Four legs carry a welding table with up to 2,000 kg on it, and the load may stand right over one of them: 21 kN with the table's share. A swinging crane load may also knock the table sideways, taken as 2 kN at one leg's top. The leg stands between the table's corner, which is flat steel for 125 mm from both outer faces, and a foot plate 403 mm below it; its axis lies 62 mm from both faces. Two M10 bolts go through that plate in a line 66 mm beside the leg's axis, and a socket wrench must reach their heads. Each product has two such tables, which makes 320 legs a year.

Square tube suits a short leg that is pressed and bent from any side. An 80 x 80 x 4 mm section has 1,175 mm², so 21 kN gives 18 MPa. The knock of 2 kN on a 403 mm lever adds about 29 MPa, even with the leg held only at its foot. Together that is a fifth of what S235 bears.

At 80 mm the tube leaves at least 22 mm of flat steel free all round for the weld. Its side lies 26 mm from the bolts' line, which leaves room for a socket.

The leg is simply sawn square to 403 mm and welded at both ends. It has no holes, so all legs are the same and can't be fitted the wrong way round.

The model, in CadQuery:

```python
"""Table leg."""

import cadquery as cq

BASE_TOP = 200
POST = 80
POST_WALL = 4
SHIM_T = 2
TABLE_H = 200
TABLE_TOP = 820
PAD_T = 15
LEG_LENGTH = TABLE_TOP - TABLE_H - BASE_TOP - PAD_T - SHIM_T


def box_tube(width, height, wall, length, extruded=False):
    """Rectangular tube along x, centred. Steel tube has corners of two walls, an extrusion sharp ones."""
    outer = cq.Workplane("XY").box(length, width, height)
    inner = cq.Workplane("XY").box(length, width - 2 * wall, height - 2 * wall)
    if not extruded:
        outer = outer.edges("|X").fillet(2 * wall)
        inner = inner.edges("|X").fillet(wall)
    return outer.cut(inner)


width = POST
height = POST
wall = POST_WALL
length = LEG_LENGTH
extruded = False

result = box_tube(width, height, wall, length, extruded)
```
